A wire feeder on a robot arm may come to welding voltage, 36 V when working, and must not touch the painted steel bracket on which it sits. Its flat foot, 100 by 200 mm, needs an insulating layer beneath it that also carries 10 kg and the clamping force of four M6 screws. About the foot's centre the screws stand 20 to each side, 60 toward the elbow and 70 away from it, in 9 mm insulating bushes that rise 2 mm above the bracket; feeder, bushes and layer slide together on the bracket when the cable is adjusted. Spatter and metal dust are about, and 500 are needed a year.

The piece is a flat plate of phenolic laminate, 92 by 190 and 5 mm thick, milled from sheet. Laminate insulates well beyond 36 V, stands stray spatter, and does not creep under screws as a soft plastic would.

Thickness is set by dirt more than by voltage. Paint alone would hold 36 V until it is scratched; 5 mm keeps a gap that metal dust does not easily bridge. The bushes also end 3 mm below its top, so they cannot hold the foot off it.

The foot overhangs the plate by 4 mm at the sides and 5 at the ends, and shelters its edge from falling dust.

The four holes are round, 9.5 mm for the 9 mm bushes. They need not be slots, because the plate moves with the feeder and the bracket provides the travel. Corners have a radius of 6.

The part in CadQuery (millimetres):

```python
"""Feeder insulator.

Drawn where it stands on the arm: the foot's centre is at x = 0, y = 230, the elbow lies toward -y, and the bracket's top is at z = -104.
"""

import cadquery as cq

BRACKET_TOP = -104
FEEDER_PAD = (92, 190, 5)
FEEDER_MID = 230
FEEDER_BOLTS = [(x, y) for x in (-20, 20) for y in (170, 300)]
FEEDER_BUSH_HOLE = 9.5

result = (
    cq.Workplane("XY", origin=(0, FEEDER_MID, BRACKET_TOP))
    .rect(*FEEDER_PAD[:2])
    .extrude(FEEDER_PAD[2])
    .edges("|Z")
    .fillet(6)
    .copyWorkplane(cq.Workplane("XY", origin=(0, 0, BRACKET_TOP + FEEDER_PAD[2])))
    .pushPoints(FEEDER_BOLTS)
    .hole(FEEDER_BUSH_HOLE)
)
```
